Needed: 200,000 axles a year, each joining a plastic gear to a drive wheel on a robot vacuum. Positions in mm from the gear-side face of the first bearing, toward the wheel.
- Gear: hexagonal recess 9.06 across flats, 3.2 deep, floor at −3.0. Another gear turns beyond −6.8.
- Bearings: two 686, bore 6, at 0 to 5 and 6.6 to 11.6, both a press fit on the axle. The axle is pressed through the first from the gear's side; the second is then pressed onto it from the wheel's end.
- Wheel: hexagonal bore from 13.8 to 20.6, narrowing from 5.22 to 5.05 across flats, closed by a 2 mm wall with a hole for an M3 × 6 screw that holds the wheel on.
- Torque: 0.5 N m peak, from gear teeth centred at −3.3, 12 from the axis.
- Radial load: 17 N at 13.1.
- Indoors, with damp floors.

Both ends have to pass torque into plastic, so both are hexagons, and cold heading forms them without cutting. Turning would start from bar as thick as the head and waste most of it. C10C is soft enough to head, and zinc protects it from damp.

The head is 9 mm across flats and 3 mm high. The shank is 6 mm, ground where the bearings sit. The wheel's hexagon is 5 mm across flats and 5.8 mm over its corners, so it passes through the 6 mm bearings. A short cone leads the shank in.

The end is tapped M3, 6.5 mm deep; the screw uses 4 mm. This is the weakest section. Taken as a 5 mm round with a 3 mm hole, it sees 500 N mm / 21.4 mm³ = 23 MPa, which mild steel carries easily. Bending is worst at the gear's end: 42 N × 5.8 mm on the 6 mm shank is about 12 MPa.

CAD program (FreeCAD, mm):

```python
"""Wheel axle. Here z points toward the gear: a position in the brief is 1.6 - z."""

import math

import FreeCAD as App
import Part
from FreeCAD import Vector

TYRE_W = 21
LAYER = (2, 5.2, 8.4)  # where the three layers of gears begin
BEARING_Z, AXLE, AXLE_HEX, AXLE_HEAD, AXLE_END = (-3.4, -10), 6, 5, 9, 2 - TYRE_W  # two bearings 686


def disc(d, z0, z1):
    return Part.makeCylinder(d / 2, z1 - z0, Vector(0, 0, z0))


def hexagon(flats, z0, z1):
    r = flats / 2 / math.cos(math.radians(30))
    corners = [
        Vector(r * math.cos(math.radians(a)), r * math.sin(math.radians(a)), z0)
        for a in range(0, 360, 60)
    ]
    face = Part.Face(Part.makePolygon(corners + corners[:1]))
    return face.extrude(Vector(0, 0, z1 - z0))


def make_wheel_axle():
    """Cold headed: a hexagon head in the gear, a hexagon end in the wheel."""
    seat = LAYER[2] - 3.8
    lead_z, hex_z = BEARING_Z[1] - 1.4, BEARING_Z[1] - 2

    # the seam of the round is turned to the middle of a flat
    head_round = disc(1.1 * AXLE_HEAD, seat, seat + 3).rotated(Vector(0, 0, 0), Vector(0, 0, 1), 30)
    head = hexagon(AXLE_HEAD, seat, seat + 3).common(head_round)
    shaft = disc(AXLE, lead_z, seat)
    lead_r = AXLE / 2 - (lead_z - hex_z) * math.tan(math.radians(10))
    lead = Part.makeCone(lead_r, AXLE / 2, lead_z - hex_z, Vector(0, 0, hex_z))  # leads into the bearings
    end = hexagon(AXLE_HEX, AXLE_END, hex_z)

    axle = head.multiFuse([shaft, lead, end]).removeSplitter()
    axle = axle.cut(disc(3, AXLE_END, AXLE_END + 6.5))
    axle = axle.cut(disc(2.5, AXLE_END, AXLE_END + 8.5))
    return axle.removeSplitter()


result = make_wheel_axle()
Part.show(result)
```
